- Carries a planetary reducer, with the motor hanging from it, under a gripper's drive plate. Datum: the reducer's front face, on its axis, Z up.
- Reducer: 32 mm across; pilot 18 mm, 2 mm high; four M3 threads, 7 mm deep, on a 26 mm circle at 0, 90, 180 and 270 degrees.
- Above: the drive plate lies flat on this part. It holds a 24 mm bearing whose underside is at z = 2.7, and which must run within 0.05 mm of the reducer's axis.
- From the drive plate, 3 mm dowels come down at (-20, 0) and (24, 0). Four M3 screws pass through both plates on a 51 mm circle, at 72, 108, 252 and 288 degrees.
- The stack enters through a 59 mm opening.
- Torque 6.96 N m.
- 500 a year.

The bearing sits right above the reducer's screws, so nothing may stand out of the upper face. That makes them countersunk. The plate is 2.5 mm thick: enough to hold the 2 mm pilot and sink the heads, and still 0.2 mm under the bearing. The countersinks leave about 0.5 mm to the pilot's bore, which is the part's tightest spot.

Load is modest. At 6.96 N m each screw takes 6.96 / 0.013 / 4 = 134 N, so 6061-T6 will do, and it saves mass.

Alignment matters more. The disc is turned from bar, 58 mm across, and the pilot's seat is bored in one set-up with the dowel seats. One dowel has a round hole. The other has a short slot in line with it, so the two fix position and angle without fighting over their spacing.

The part in FreeCAD (millimetres):

```python
"""Reducer plate, drawn upside down: z = 0 is its upper face, under the drive plate, and z = 2.5 lies on the reducer."""

import math
import FreeCAD as App
import Part
from FreeCAD import Vector

CLEAR = {2: 2.2, 2.5: 2.9, 3: 3.4, 4: 4.5, 6: 6.6}
SUNK_HEAD = 2.24  # ISO 10642, times the thread
SUNK_KEY = {2: 1.3, 3: 2}
SUNK_UNDER = 0.1  # countersunk heads lie this far under their face
SINK = {d: SUNK_HEAD * d + 2 * SUNK_UNDER for d in SUNK_KEY}
LEAD = 0.3  # lead-in chamfers
SLIP = 0.04
DOWEL_SLOT = 1
PLATE_D = 58
REDUCER_PLATE_T = 2.5
PLATE_PCD = 51
PLATE_ANGLES = (72, 108, 252, 288)
PLATE_DOWELS = [(-20, 0), (24, 0)]
PLATE_DOWEL_D = 3
REDUCER_PCD = 26
REDUCER_PILOT_D = 18


def on_circle(pcd, angles):
    return [(pcd / 2 * math.cos(math.radians(a)), pcd / 2 * math.sin(math.radians(a))) for a in angles]


def rims(part, *circles):
    """The circular edges about Z with these diameters and heights."""
    return [e for e in part.Edges if isinstance(e.Curve, Part.Circle) for d, z in circles
            if abs(2 * e.Curve.Radius - d) < 1e-4 and (e.Curve.Center - Vector(0, 0, z)).Length < 1e-4]


def slot_along_x(x, y, length, d, depth):
    """A slot's solid, with this length between the centres of its ends."""
    r = d / 2
    x1, x2 = x - length / 2, x + length / 2
    wire = Part.Wire([
        Part.LineSegment(Vector(x1, y - r, 0), Vector(x2, y - r, 0)).toShape(),
        Part.Arc(Vector(x2, y - r, 0), Vector(x2 + r, y, 0), Vector(x2, y + r, 0)).toShape(),
        Part.LineSegment(Vector(x2, y + r, 0), Vector(x1, y + r, 0)).toShape(),
        Part.Arc(Vector(x1, y + r, 0), Vector(x1 - r, y, 0), Vector(x1, y - r, 0)).toShape(),
    ])
    return Part.Face(wire).extrude(Vector(0, 0, depth))


def dowel_seats(part, pair, d, depth):
    """What two dowels need in a face that looks down: a reamed hole, and a short slot in line with it, both with a lead-in."""
    hole, slot = (Vector(*point, 0) for point in pair)
    seat = d + SLIP / 2
    part = part.cut(Part.makeCylinder(seat / 2, depth, hole))
    part = part.cut(slot_along_x(slot.x, slot.y, DOWEL_SLOT, seat, depth))
    mouths = [e for e in part.Edges if abs(e.CenterOfMass.z) < 1e-4
              and min((e.CenterOfMass - hole).Length, (e.CenterOfMass - slot).Length) < seat]
    return part.makeChamfer(LEAD, mouths)


PLATE_SCREWS = on_circle(PLATE_PCD, PLATE_ANGLES)
REDUCER_SCREWS = on_circle(REDUCER_PCD, (0, 90, 180, 270))

plate = Part.makeCylinder(PLATE_D / 2, REDUCER_PLATE_T)
plate = plate.cut(Part.makeCylinder(REDUCER_PILOT_D / 2, REDUCER_PLATE_T))
plate = plate.makeChamfer(LEAD, rims(plate, (PLATE_D, REDUCER_PLATE_T), (REDUCER_PILOT_D, REDUCER_PLATE_T)))
for x, y in PLATE_SCREWS + REDUCER_SCREWS:
    plate = plate.cut(Part.makeCylinder(CLEAR[3] / 2, REDUCER_PLATE_T + 2, Vector(x, y, -1)))
for x, y in REDUCER_SCREWS:
    # 90 degree countersinks, open at z = 0
    plate = plate.cut(Part.makeCone(SINK[3] / 2, 0, SINK[3] / 2, Vector(x, y, 0)))
plate = dowel_seats(plate, PLATE_DOWELS, PLATE_DOWEL_D, REDUCER_PLATE_T)

result = plate
Part.show(result)
```
